The arm tube of a drone is glued over a spigot at its root. Blind rivets back up the glue, and their heads would bear on thin tube wall. A reinforcement is wanted round the outside there.

- Tube: 34 mm outside diameter, 1 mm wall; it starts at s 5, against a collar 36 mm in diameter.
- Rivets: 2.4 mm, with 5 mm heads, in 2.5 mm holes at s 13 and s 33, on both sides, 12 degrees below the tube's middle. They clamp 2 to 4 mm in all; tube, glue gap and spigot take 2.5 mm of that.
- It goes on from the tube's free end before the motor is fitted.
- A foam transport block slides along the tube to within s 42 of the root.
- Weather, and vibration from the rotor.
- 200 a year.

The rivets leave 1.5 mm of grip, so 1 mm sheet fits: 3.5 mm in all. It doubles the metal under each head and comes out flush with the 36 mm collar.

I cut a flat strip of 5052 by laser and roll it round a bar of about 29 mm, from which it springs back to about 33 mm inside, a little under the tube. Rolled round the tube itself, it would spring open to about 40 mm and hang loose. 5052 rolls without cracking, and a strip wastes less than a ring bored from bar. It is 37 mm long, from the collar to s 42, which leaves 8 and 9 mm beyond the rivets and stops where the foam block may come.

The wrap is 260 degrees, open below. The rivets sit 102 degrees from the top, so each has 28 degrees of sheet past it, about 8.5 mm. Going past the middle, the saddle also grips the tube by itself while it is riveted, and the open side lets it close on a tube at either end of its tolerance.

The part in CadQuery (millimetres):

```python
"""Root saddle."""

import math
import cadquery as cq

SHEET = 1.0  # the saddle's thickness
TUBE_D = 34
TUBE_S = (5, 390)
SADDLE_L, SADDLE_WRAP = 37, 260
ROOT_RIVET_S, ROOT_RIVET_DIP = (13, 33), 12
RIVET_HOLE = 2.5
BOTH = (1, -1)


def sin(a):
    return math.sin(math.radians(a))


def cos(a):
    return math.cos(math.radians(a))


ROOT_WAYS = [cq.Vector(0, s * cos(ROOT_RIVET_DIP), -sin(ROOT_RIVET_DIP)) for s in BOTH]

inner, outer = TUBE_D / 2, TUBE_D / 2 + SHEET
y, z = sin(SADDLE_WRAP / 2), cos(SADDLE_WRAP / 2)

saddle = (
    cq.Workplane("YZ", origin=(TUBE_S[0], 0, 0))
    .moveTo(-inner * y, inner * z)
    .threePointArc((0, inner), (inner * y, inner * z))
    .lineTo(outer * y, outer * z)
    .threePointArc((0, outer), (-outer * y, outer * z))
    .close()
    .extrude(SADDLE_L)
)

for way in ROOT_WAYS:
    holes = (
        cq.Workplane(cq.Plane(origin=(0, 0, 0), xDir=(1, 0, 0), normal=way))
        .workplane(offset=inner - 1)
        .pushPoints([(s, 0) for s in ROOT_RIVET_S])
        .circle(RIVET_HOLE / 2)
        .extrude(SHEET + 2)
    )
    saddle = saddle.cut(holes)

result = saddle
```
